A touchscreen faces the user beside a printer's front right tower, which stands at an angle to it. Join the two. Origin on the printer's axis at the screen's mid-height; x right, y rearward, z up, mm.
- Screen: x = 118 to 288, its back at y = -224. Tapping screws of 2.9 mm go into it at x = 243 and 271, z = -18 and 22.
- Tower: its outer face passes through (320.4, -185) and is turned 60° from the screen's front. Upright slots for M5 nuts run through that point and 20 mm nearer the front.
- Beside the screen, plugs at z = 13 and 43 fill the space ahead of y = -229.
- A hanging cable conduit, 15 across, passes at (220.4, -186.2) from z = 13 upward and must not swing.
- A finger may push 20 N at the screen's far edge.
- 20 yearly.

The push decides the section. At the screen's near edge its lever is 289 - 118 = 171 mm, so the moment is 20 x 171 = 3,420 N mm. A plate 6 mm thick and 80 high then sees 3,420/480 = 7 MPa, modest for solid ASA.

The bracket is one bent plate: 6 mm behind the screen, 5 mm on the tower. Three ribs run round the outside of the bend, joined by upright webs, and stiffen it where the moment is largest. They stand only 4 mm ahead of the screen's back, so the plugs pass in front of them with 1 mm to spare.

Four 3.4 mm holes meet the screen and four 5.5 mm holes the tower's two slots. An arm at the top ends in an eye, 22 mm outside and 15.4 inside, which steadies the conduit but lets it slide.

Printed on its edge, the layers follow the bend, and the push does not pull them apart.

CAD program (CadQuery, mm):

```python
"""Screen bracket. Origin on the printer's axis, level with the screen's middle."""

import math
import cadquery as cq

CELL = 20
R_RAIL = 310  # inner face of a tower's stem
R_FLANGE = R_RAIL + 2 * CELL
R_OUTER = R_FLANGE + CELL
WALL = 5
SLIDE = 0.4
M3 = 3.4
M5 = 5.5
LOOM = (51, 284)
CONDUIT_D = 15
CONDUIT_EYE, CONDUIT_EYE_H = 22, 8  # on the screen's bracket
SCREEN = (203, -246, 885)
SCREEN_SIZE = (170, 132)
SCREEN_DEEP = 19
SCREEN_BACK = 3
ARM_SCREWS = [(x, z) for x in (40, 68) for z in (-18, 22)]
BRACKET_Z, BRACKET_RIBS, BRACKET_WEBS, BRACKET_SCREWS = (-40, 40), (-32, 2, 34), (10, 30), [(t, z) for t in (0, CELL) for z in (-15, 18)]
TOWERS = {"A": 120, "B": 240, "C": 0}  # +y toward the tower


def turned(points, angle):
    c, s = math.cos(math.radians(angle)), math.sin(math.radians(angle))
    return [(c * x - s * y, s * x + c * y) for x, y in points]


back = SCREEN[1] + SCREEN_DEEP + SCREEN_BACK
start, edge = SCREEN[0] + ARM_SCREWS[0][0] - 8, SCREEN[0] + SCREEN_SIZE[0] / 2 + 1


def bend(y, r):
    return ((r + y / 2) / math.cos(math.radians(30)), y)


def section(first, face, out):
    """The angle from x = first, its outer faces at y = face and at radius out."""
    tip = turned([(-5.5, out), (-9, out - 2), (-9, R_OUTER + 1.7), (-8, R_OUTER)], TOWERS["B"])
    return [(first, face), bend(face, out), *tip, bend(back + 6, R_OUTER), (first, back + 6)]


bracket = (
    cq.Workplane("XY", origin=(0, 0, BRACKET_Z[0]))
    .polyline(section(start, back, R_OUTER + WALL))
    .close()
    .extrude(BRACKET_Z[1] - BRACKET_Z[0])
)

for z in BRACKET_RIBS:
    rib = (
        cq.Workplane("XY", origin=(0, 0, z - 7))
        .polyline(section(edge, back, R_OUTER + WALL))
        .close()
        .workplane(offset=6)
        .polyline(section(edge, back - 4, R_OUTER + 11))
        .close()
        .workplane(offset=4)
        .polyline(section(edge, back - 4, R_OUTER + 11))
        .close()
        .loft(ruled=True)
    )
    bracket = bracket.union(rib)

arm_holes = (
    cq.Workplane("XZ", origin=(SCREEN[0], back, 0))
    .pushPoints(ARM_SCREWS)
    .circle(M3 / 2)
    .extrude(-6)
)
bracket = bracket.cut(arm_holes)

span = (BRACKET_RIBS[0], BRACKET_RIBS[-1])
screen_web = cq.Workplane("XY", origin=(edge + 6, back - 3.5, span[0])).box(
    3, 3.5, span[1] - span[0], centered=False
)
tower_webs = (
    cq.Workplane("XY", origin=(0, R_OUTER + WALL, span[0]))
    .pushPoints([(t, 0) for t in BRACKET_WEBS])
    .box(3, 10.5 - WALL, span[1] - span[0], centered=(True, False, False))
    .rotate((0, 0, 0), (0, 0, 1), TOWERS["B"])
)
tower_holes = (
    cq.Workplane("XZ", origin=(0, R_OUTER, 0))
    .pushPoints(BRACKET_SCREWS)
    .circle(M5 / 2)
    .extrude(-WALL)
    .rotate((0, 0, 0), (0, 0, 1), TOWERS["B"])
)
bracket = bracket.union(screen_web).union(tower_webs).cut(tower_holes)

(x, y), level = turned([LOOM], TOWERS["B"])[0], BRACKET_Z[1] - CONDUIT_EYE_H  # eye that steadies the conduit's lower end
arm = (
    cq.Workplane("XY", origin=(0, 0, level))
    .polyline([(start, back + 6), (start + 16, back + 6), (x + 8, y), (x - 2, y - 6)])
    .close()
    .extrude(CONDUIT_EYE_H)
)
eye = cq.Workplane("XY", origin=(x, y, level)).circle(CONDUIT_EYE / 2).extrude(CONDUIT_EYE_H)
conduit = cq.Workplane("XY", origin=(x, y, level)).circle((CONDUIT_D + SLIDE) / 2).extrude(CONDUIT_EYE_H)

result = bracket.union(arm).union(eye).cut(conduit)
```
